- Closes a small vial oven and guides six vials in, which a robot lowers on a magnet and leaves by moving sideways.
- Datum: centre of the vial pattern; z up from the tops of the two spacers that carry the lid.
- Vials: 22.5 mm, three by two at 26 mm pitch, cap tops at z = 8.5. The caps are 19.5 mm wide and 9 mm high; below them each vial stands in a 23.2 mm pocket of the heater block, whose top is at z = -7.
- M4 countersunk screws at x = ±13, y = 0.
- Oven shell: 1 mm sheet, outside x = ±49.5, y = -35.5 to 40.5, top edge at z = 1.7, open at the rear.
- A flat cover swings on top. Its M3 pivot screw at (-42, -28.5) has a 4 mm shoulder that enters 1.35 mm. A 3 mm stop pin stands at (-43.5, -21.5).
- Splashes, warm air; 300 wanted each year.

The top must be flat for the swinging cover and lie just above the caps. It is set at z = 9, half a millimetre over them. The cover then passes freely. The 23.2 mm holes let the vials through with 0.35 mm to spare all round, and stand 1.85 mm clear of the caps; the heater block's pockets hold each vial while the magnet is drawn off sideways. A 0.5 mm chamfer leads vials in and lets the robot's tip ride out.

Milling from 6061 plate gives the level top and all the bores in true position. The plate is 100 x 78 mm and 7 thick, overlapping the shell by 0.5 mm at the sides and 1 mm in front. Below it a 2 mm step drops inside the shell with 0.5 mm of play, which centres the sheet without touching its top edge.

The pivot hole is 4.1 mm for 1.35 mm, then M3. The stop pin is pressed into a hole through the full 9 mm. The top edge is rounded to 2 mm, and the lid is painted.

CAD program (build123d, mm):

```python
"""Oven lid. The brief's datum lies at (0, -70.5, -51) here."""

from collections import namedtuple
from build123d import *

UP = (0, 0, 1)
RIGHT = (1, 0, 0)
REAR = (0, 1, 0)
BEAM_Y = 283
BEAM_Z = 693
MOULD_WALL = 2.2
PRESS = 0.02
PARK_X = -101
TRAY_X = 329
VIAL_POCKET = 23.2
WASH_X = 479.5
INCUBATOR_X = 728
OVEN_W = 99
OVEN_Y = (-106, -30)
OVEN_Z = (-145, -49)
LID_T = 7
LAGGING = 7
LID_SPIGOT = 2
OVEN_GRID = (26, 26, 3, 2, 0, -70.5)
LID_TIES_X = (-13, 13)
COVER_T = 4
COVER_PIVOT = (-42, -99)
COVER_STOP = (-1.5, 7)
COVER_SPRING = 0.65
DHS_X = 905.5
PARK, TRAY, WASH, INCUBATOR, DHS = (Pos(x, BEAM_Y, BEAM_Z) for x in (PARK_X, TRAY_X, WASH_X, INCUBATOR_X, DHS_X))


def grid(dx, dy, nx=2, ny=2, x=0, y=0):
    return [(x + (i - (nx - 1) / 2) * dx, y + (j - (ny - 1) / 2) * dy) for i in range(nx) for j in range(ny)]


CLEARANCE = {2.2: 2.6, 2.9: 3.4, 2.5: 2.9, 3: 3.4, 4: 4.5, 5: 5.5, 6: 6.6}
COUNTERBORE = {2.2: 5, 2.9: 6, 3: 6, 4: 8, 5: 10, 6: 11}
Screws = namedtuple("Screws", "name size way seats grip frames")
SCREW_SETS = []


def screws(name, size, way, seats, grip, *frames):
    SCREW_SETS.append(Screws(name, size, way, seats, grip, frames))
    return SCREW_SETS[-1]


def thread_of(size):
    return tuple(float(n) for n in size.split()[1].lstrip("M").split("x"))


OVEN_LID_SCREWS = screws("Oven lid screw", "ISO10642 M4x25", UP, [(x, OVEN_GRID[5], OVEN_Z[1] + LID_T) for x in LID_TIES_X], LID_T + LID_SPIGOT + LAGGING, INCUBATOR)


def outline(*corners):
    """A closed outline; a third number rounds its corner."""
    with BuildSketch() as sketch:
        Polygon(*[c[:2] for c in corners], align=None)
        for u, v, radius in (c for c in corners if len(c) == 3):
            fillet(sketch.vertices().sort_by_distance((u, v, 0))[0], radius)
    return sketch.sketch


def rectangle(u0, u1, v0, v1, radius=0):
    return outline(*[(u, v, radius) if radius else (u, v) for u, v in ((u0, v0), (u1, v0), (u1, v1), (u0, v1))])


def prism(axis, sketch, start, end, mode=Mode.ADD, taper=0):
    """Extrudes along X (the sketch is y, z), Y (x, z) or Z (x, y)."""
    plane, way = {"X": (Plane.YZ.offset(start), RIGHT), "Y": (Plane.XZ.offset(-start), REAR), "Z": (Plane.XY.offset(start), UP)}[axis]
    way, face = Vector(way) * (1 if end > start else -1), plane * sketch
    for one in face.faces():
        extrude(one if one.normal_at().dot(way) > 0 else -one, abs(end - start), mode=mode, taper=taper)


def facing(way, spot):
    return Plane(spot, RIGHT if abs(way[0]) < 0.9 else REAR, way).location


def round_body(*profile):
    """A solid of revolution about z; the profile is (diameter, z), closed along the axis unless it is a ring."""
    with BuildPart() as body:
        with BuildSketch(Plane.XZ):
            Polygon(*[(d / 2, z) for d, z in profile], align=None)
        revolve(axis=Axis.Z)
    return body.part


def bore(way, spots, *profile):
    """Holes that open toward way; the profile is (diameter, depth) from the mouth inward."""
    tool = round_body((0, -profile[0][1]), *[(d, -depth) for d, depth in profile], (0, -profile[-1][1]))
    add([facing(way, spot) * tool for spot in spots], mode=Mode.SUBTRACT)


def drill(way, spots, d, depth, lead_in=0):
    bore(way, spots, *([(d + 2 * lead_in, 0), (d, lead_in)] if lead_in else [(d, 0)]), (d, depth))


def pass_holes(s, sunk=0, depth=None, drafted=False):
    """Clearance holes for a screw set, countersunk, or counterbored by sunk; drafted ones open out behind a moulded wall."""
    m, depth = thread_of(s.size)[0], depth or s.grip
    end = [(CLEARANCE[m], MOULD_WALL), (CLEARANCE[m] + 0.3, depth)] if drafted else [(CLEARANCE[m], depth)]
    if s.size.startswith("ISO10642"):
        bore(s.way, s.seats, (2.24 * m, 0), (CLEARANCE[m], 1.12 * m - CLEARANCE[m] / 2), *end)
    else:
        bore(s.way, s.seats, *([(COUNTERBORE[m], -sunk), (COUNTERBORE[m], 0)] if sunk else []), (CLEARANCE[m], 0), *end)


OVEN_TOP, LID_ROUND = OVEN_Z[1] + LID_T, 2
PIVOT_SEAT = OVEN_TOP + COVER_T + COVER_SPRING
STOP_AT = (COVER_PIVOT[0] + COVER_STOP[0], COVER_PIVOT[1] + COVER_STOP[1])

half, low, thick = OVEN_W / 2, OVEN_Z[1], LID_T + LID_SPIGOT
with BuildPart() as lid:
    prism("Z", rectangle(-half - 0.5, half + 0.5, OVEN_Y[0] - 1, OVEN_Y[1] + 1, 3), low, OVEN_TOP)
    fillet(lid.edges().group_by(Axis.Z)[-1], LID_ROUND)
    prism("Z", rectangle(1.5 - half, half - 1.5, OVEN_Y[0] + 1.5, OVEN_Y[1] - 1, 3), low - LID_SPIGOT, low)
    drill(UP, [(x, y, OVEN_TOP) for x, y in grid(*OVEN_GRID)], VIAL_POCKET, thick, 0.5)
    sunk = OVEN_TOP + 6 - PIVOT_SEAT
    bore(UP, [(*COVER_PIVOT, OVEN_TOP)], (4.1, 0), (4.1, sunk), (3, sunk), (3, thick))
    drill(UP, [(*STOP_AT, OVEN_TOP)], 3 - PRESS, thick)
    pass_holes(OVEN_LID_SCREWS, depth=thick)

result = lid.part
```
